The hardest-worked gear of a micro servo turns its output wheel, which has 30 teeth of module 0.2, a 1.8 mm face and 91 mN m on it at stall. It spins on a fixed 1 mm pin, 4.35 mm from the output's axis, between another gear's end face at height 0 and a steel plate at 3.45 mm; the output wheel lies at 1.55 to 3.35 mm, and a 17-tooth driving pinion of module 0.15, on the output's axis too, at -0.05 to 1.35 mm. On the far side, 3.95 mm from the pin, stands a hub 1.36 mm across, and around the upper part the housing leaves a radius of 1.7 mm. Gears must be light, the shop's finest hob is module 0.3 and its smallest reamer 2 mm; 10,000 are wanted yearly.

Stall puts 91 / 3.0 = 30 N on the upper teeth, with a contact stress of about 1,400 MPa by estimate. So the gear is 16MnCr5, case-hardened. Both modules are too fine for the hobs, and it is moulded in one piece with its bore.

The upper pinion has 13 teeth of module 0.2, shifted by +0.25 module to fill the centre distance and strengthen the roots. It is 3.1 mm across its tips, inside the 1.7 mm radius, and covers the output wheel's whole face. The steel between bore and tooth root is 0.56 mm thick.

The lower wheel has 41 teeth and a 1.1 mm face. Its underside is cored to a 0.5 mm web, which saves weight and keeps the sections even for sintering. At 6.38 mm across, it clears the neighbouring hub by 0.08 mm.

The bore is 1.04 mm, broached before hardening and gauged after it. The length of 3.35 mm leaves 0.05 mm at each end.

CAD program (CadQuery, mm):

```python
"""Gear 4, drawn on its own axis. Z counts from the servo's base: the brief's height 0 is at Z = 15.65."""

import math
import cadquery as cq

MAIN_X, FIRST_X, MOTOR_X = 4.35, 8.3, 12.05


class Stage:
    def __init__(self, module, pinion, wheel, centres, bottom, face):
        self.module, self.pinion, self.wheel = module, pinion, wheel
        self.centres, self.bottom, self.face = centres, bottom, face


STAGES = [
    Stage(0.15, 12, 38, MOTOR_X - FIRST_X, 13.35, 0.5),
    Stage(0.15, 12, 40, FIRST_X - MAIN_X, 14.05, 0.6),
    Stage(0.15, 15, 43, MAIN_X, 14.9, 0.7),
    Stage(0.15, 17, 41, MAIN_X, 15.85, 1.1),
    Stage(0.2, 13, 30, MAIN_X, 17.2, 1.8),
]
PRESSURE_ANGLE, ADDENDUM, DEDENDUM, THINNING = 20, 1, 1.35, 0.01
SHIFT = 0.25  # of the pinions: no undercut, and tips about 0.4 module wide for hardening
END_PLAY, THRUST_HIGH = 0.05, 0.15
BORE_PLAY = 0.04
HUB_WALL, BORE_CHAMFER, WEB, RIM = 0.28, 0.06, 0.5, 0.4
STOCK = 0.02  # left a side on a moulded blank for broaching and grinding
MAIN_PIN_D = 1


def level(z):
    return cq.Workplane("XY", origin=(0, 0, z))


def polar(radius, degrees):
    return radius * math.cos(math.radians(degrees)), radius * math.sin(math.radians(degrees))


def wheel_top(stage):
    return stage.bottom + stage.face


def wheel_shift(stage):
    """The profile shift that makes up the stage's centre distance."""
    return stage.centres / stage.module - (stage.pinion + stage.wheel) / 2 - SHIFT


def running_bore(shaft_d):
    """The size of a gear's bore on that shaft, in whole hundredths."""
    return round(shaft_d + BORE_PLAY, 2)


def gear_outline(z, module, teeth, shift):
    """Involute teeth with round roots; the first stands on +X."""
    pressure = math.radians(PRESSURE_ANGLE)
    pitch_r = module * teeth / 2
    base_r, tip_r, root_r = pitch_r * math.cos(pressure), pitch_r + module * (ADDENDUM + shift), pitch_r - module * (DEDENDUM - shift)
    foot_r = root_r + module / 4
    flank_r = max(base_r, foot_r)
    middle_r = (flank_r + tip_r) / 2
    thickness = module * (math.pi / 2 + 2 * shift * math.tan(pressure)) - THINNING

    def half(radius):
        roll = math.acos(min(base_r / radius, 1))
        return math.degrees(thickness / (2 * pitch_r) + math.tan(pressure) - pressure - math.tan(roll) + roll)

    step = 360 / teeth
    outline = level(z).moveTo(*polar(foot_r, -half(foot_r)))
    for at in (k * step for k in range(teeth)):
        if flank_r > foot_r:
            outline = outline.lineTo(*polar(flank_r, at - half(flank_r)))
        outline = (
            outline.threePointArc(polar(middle_r, at - half(middle_r)), polar(tip_r, at - half(tip_r)))
            .lineTo(*polar(tip_r, at + half(tip_r)))
            .threePointArc(polar(middle_r, at + half(middle_r)), polar(flank_r, at + half(flank_r)))
        )
        if flank_r > foot_r:
            outline = outline.lineTo(*polar(foot_r, at + half(foot_r)))
        outline = outline.threePointArc(polar(root_r, at + step / 2), polar(foot_r, at + step - half(foot_r)))
    return outline.close()


def gear_bore(d, foot, top, stock):
    """A running bore with a lead-in at each end."""
    mouth, bore = d / 2 + BORE_CHAMFER, d / 2 - stock
    return (
        cq.Workplane("XZ")
        .polyline([(0, foot), (mouth, foot), (bore, foot + mouth - bore), (bore, top - mouth + bore), (mouth, top), (0, top)])
        .close()
        .revolve(360, (0, 0, 0), (0, 1, 0))
    )


blank = False
number = 4
shaft_d = MAIN_PIN_D
foot = STAGES[3].bottom - THRUST_HIGH
top = wheel_top(STAGES[4]) + END_PLAY

driven, driving = STAGES[number - 1], STAGES[number]
hub_r = shaft_d / 2 + HUB_WALL
stock = STOCK if blank else 0
pinion_top = wheel_top(driving) + END_PLAY
if pinion_top > top - END_PLAY:  # the pinion's end is the thrust face
    pinion_top += stock
top += stock

gear = gear_outline(driven.bottom, driven.module, driven.wheel, wheel_shift(driven)).extrude(driven.face)
if driven.face > WEB + 2 * THRUST_HIGH:  # wide wheels are cored to an even web
    gear = gear.cut(
        level(driven.bottom)
        .circle(driven.module * (driven.wheel / 2 - DEDENDUM + wheel_shift(driven)) - RIM)
        .circle(hub_r + RIM)
        .extrude(driven.face - WEB)
    )
pinion = gear_outline(wheel_top(driven), driving.module, driving.pinion, SHIFT).extrude(pinion_top - wheel_top(driven))
hub = level(foot).circle(hub_r).extrude(top - foot)

result = gear.union(pinion).union(hub).cut(gear_bore(running_bore(shaft_d), foot, top, stock))
```
